This little carrier holds a detent roller and passes spring force to it. It slides radially in a guide 10.2 mm wide and 10.5 mm deep, closed on all four sides.

The roller is 8 mm in diameter and 6.6 mm long, on a hardened pin 2 mm in diameter and 10 mm long; guide walls at the pin's ends stop it from escaping. A coil spring of 10 mm outside diameter pushes from behind with up to 260 N. It needs 19.6 mm of length when the roller is at its highest, and its far end is 49 mm from the shaft.

The roller rides on a cam 6.6 mm thick. Its pin moves between 20 and 23.1 mm from the shaft, and the cam's rim at the highest point is 19.1 mm out. The carrier must keep the roller in line with the cam throughout. The cam's hub, 28 mm in diameter, is wider than the cam and must not be touched. 80,000 a year, greased.

Between the spring and the pin's highest place there is 49 - 19.6 - 23.1 = 6.3 mm. That sets the distance from back to pin, and a folded sheet fits it: a U of 1.5 mm DC01, pierced and bent in a progressive die, then zinc plated.

The U is 10 mm wide, for the guide. The spring does not get a full seat: the bends have an outside radius of 2.5 mm, which leaves the back flat over 5 mm from leg to leg. The coil bears there on two opposite arcs, one each side of the pin, and so still pushes centrally. Its legs are 7.0 mm apart, leaving 0.2 mm each side of the roller. Behind the roller, 0.8 mm stays free.

The legs reach 5 mm past the pin. At the highest point they still overlap the cam's rim by about 1 mm, so the roller cannot wander off. At the lowest they stop about 1 mm short of the hub. Much longer or shorter legs would fail at one end or the other.

The pin holes are 2.1 mm. Each leg takes 130 N on 2 x 1.5 mm, or 43 MPa, which soft steel bears.

CAD program (build123d, mm):

```python
"""Roller fork. The spring bears on its back, at Z = 0; its legs reach past the roller, and straddle the cam even on the crest."""

from build123d import *

FORK_W, FORK_T, FORK_R, FORK_BACK, FORK_TIP, FORK_HOLE = 10, 1.5, 1, 6.3, 5, 2.1  # back and tip from the pin


def strip(plane, middle, radius, thickness, width):
    """Sheet bent along a middle line, with this inside radius."""
    with BuildPart() as sheet:
        with BuildSketch(plane):
            with BuildLine():
                FilletPolyline(middle, radius=radius + thickness / 2)
                offset(amount=thickness / 2, side=Side.BOTH)
            make_face()
        extrude(amount=width / 2, both=True)
    return sheet.part


side, tip = (FORK_W - FORK_T) / 2, FORK_BACK + FORK_TIP
with BuildPart() as fork:
    add(strip(Plane.YZ, [(-side, 2 * tip), (-side, FORK_T / 2), (side, FORK_T / 2), (side, 2 * tip)], FORK_R, FORK_T, FORK_W))
    split(bisect_by=Plane.XY.offset(tip), keep=Keep.BOTTOM)
    fillet(fork.edges().filter_by(Axis.Y).group_by(Axis.Z)[-1], FORK_T)
    with Locations((0, 0, FORK_BACK)):
        Cylinder(FORK_HOLE / 2, 2 * FORK_W, rotation=(90, 0, 0), mode=Mode.SUBTRACT)

result = fork.part
```
